A robot's wheel has a brake gear running in grease inside its hollow rim. The open side, toward the leg, needs a fixed cover that keeps grease in and concrete dust and water out. Origin: wheel axis, at the foot's flat face; z toward the wheel.
- Foot: M3 threads at (22, −19) and (22, 19).
- Axle flange: 36 mm across, 6 high.
- Brake shaft: 6 mm, at (42.4, 0), passing through. Its pinion starts at z 8 and reaches 8.4 from the shaft's axis.
- Rim: bore 106, starting at z 3, turning at up to 270 rpm.
- Seal: a self-adhesive felt strip, 4 wide and 3 thick, to be pressed 0.5 mm against the rim's bore.
- Brake gear: from z 8.5; its screw heads reach down to z 6.8, within 24 of the axis.
- Required: 40 a year.

The felt sets the main diameter. A strip 3 mm thick on a 101 mm collar measures 107 outside, so the 106 bore squeezes it by the 0.5 mm asked. The collar rises 4.5 mm from the plate and gives the 4 mm strip its full width. It ends at z 7.5, because the pinion, which starts at 8, sweeps right over it.

Below the felt the plate widens to 105 mm. This rim holds the strip from behind and stays clear of the turning bore. The plate is 3 mm thick, so low screw heads on it stay well under the gear.

At the middle a 36.4 mm hole fits round the axle's flange with 0.2 mm to spare, which also centres the cover. The brake's shaft gets a 7 mm hole.

Plate and collar are turned in one piece from 6061, then three holes are drilled. A pressed sheet cover would need a tool that 40 pieces can't repay.

The model, in FreeCAD:

```python
"""Gear cover."""

import FreeCAD as App
import Part
from FreeCAD import Vector

WHEEL_R = 61
CLEAR = {3: 3.4, 4: 4.5, 5: 5.5, 6: 6.6}
LEAD_IN = 0.5
DRUM_D = 106
PARK_MODULE = 0.8
PARK_PINION = 19
PARK_GEAR = 87
PARK_PINION_BORE = 6
GEAR_COVER_T = 3
GEAR_COVER_H = 7.5
GEAR_COVER_SCREWS = [(22, -19), (22, 19)]
FELT_BORE = 101
PARK_Z = WHEEL_R + PARK_MODULE * (PARK_PINION + PARK_GEAR) / 2


def drill(shape, points, d, depth):
    return shape.cut([Part.makeCylinder(d / 2, depth, Vector(*p)) for p in points])


rim = Part.makeCylinder(FELT_BORE / 2, GEAR_COVER_H)
rim = rim.makeChamfer(LEAD_IN, [e for e in rim.Edges if e.CenterOfMass.z > GEAR_COVER_H - 0.1])

cover = Part.makeCylinder((DRUM_D - 1) / 2, GEAR_COVER_T).fuse(rim).removeSplitter()
cover = drill(cover, [(0, 0, GEAR_COVER_T)], FELT_BORE - 5, GEAR_COVER_H - GEAR_COVER_T)
cover = drill(cover, [(0, 0, 0)], 36.4, GEAR_COVER_T)
cover = drill(cover, [(PARK_Z - WHEEL_R, 0, 0)], PARK_PINION_BORE + 1, GEAR_COVER_T)
cover = drill(cover, [(*p, 0) for p in GEAR_COVER_SCREWS], CLEAR[3], GEAR_COVER_T)

result = cover.removeSplitter()
Part.show(result)
```
